A small brushless motor drives a pusher propeller from a foam pod, which is glued together from two halves. This part carries the motor.

- Datum: the motor's axis and the front face of its foot.
- The pod has a round groove ahead of that face, 24.1 mm in diameter and 2.1 mm wide. The bore is 19.5 mm in front of the groove and 20.5 mm behind it.
- The motor's foot has two M2 threads, 13 mm apart, 3.5 mm deep. The screws are M2 × 5 with 4 mm heads, put in from the front.
- Cooling air flows through from front to back. The motor's lead has a plug of 13.3 × 5.3 mm section that must pass too, so that the motor can be changed with the pod closed.
- Loads: 1.1 N of thrust and 0.018 N·m of torque. The motor gives off 5 W beside it.
- 40,000 a year.

The groove suggests a flat ring that the two halves trap as they are glued, with no fastener in the foam. Ring and groove are both round, so the motor's torque could turn a ring that is only trapped: it is glued into the groove as well. At the rim, 12 mm out, the torque is 1.5 N, or 0.02 MPa on the 75 mm² of rim in one half. The ring is 24 mm across and 2 mm thick, with a 19.4 mm bore that leaves the duct open.

Two lugs reach inward to the screws, with 2.2 mm holes 13 mm apart. Between their tips 7.8 mm stays free, so the 13.3 × 5.3 mm plug passes on edge. The M2 × 5 screw goes through 2 mm of lug and leaves 3 mm in the motor's 3.5 mm thread.

The loads are small. Half the thrust on a 3.2 mm lug gives 1.8 N·mm, or 0.5 MPa on a 5.2 × 2 mm section. Heat matters more, so the material is glass-filled nylon, which stays stiff beside a hot motor where ABS would soften. As a plain flat shape it moulds in a simple two-part tool. The lugs' roots are rounded at 1.5 mm.

CAD program (CadQuery, mm):

```python
"""Motor mount. A ring that the pod's halves trap, open for the cooling air and the motor's plug. The motor comes off its two lugs aft.
The origin is on the motor's axis at the ring's front face, with z aft: the front face of the motor's foot lies at z = 2."""

import cadquery as cq

MOUNT_D = 24
MOUNT_BORE = 19.4
MOUNT_THICK = 2
MOTOR_HOLES = 13

lug = (
    cq.Workplane("XY")
    .moveTo(MOTOR_HOLES / 2 + 4, -2.6)
    .lineTo(MOTOR_HOLES / 2, -2.6)
    .threePointArc((MOTOR_HOLES / 2 - 2.6, 0), (MOTOR_HOLES / 2, 2.6))
    .lineTo(MOTOR_HOLES / 2 + 4, 2.6)
    .close()
    .moveTo(MOTOR_HOLES / 2, 0)
    .circle(1.1)
    .extrude(MOUNT_THICK)
)

mount = (
    cq.Workplane("XY")
    .circle(MOUNT_D / 2)
    .circle(MOUNT_BORE / 2)
    .extrude(MOUNT_THICK)
    .union(lug)
    .union(lug.rotate((0, 0, 0), (0, 0, 1), 180))
    .edges("|Z")
    .filter(lambda e: abs(e.Center().y) > 2 and abs(e.Center().x) > MOTOR_HOLES / 2 + 1)
    .fillet(1.5)
)

result = mount
```
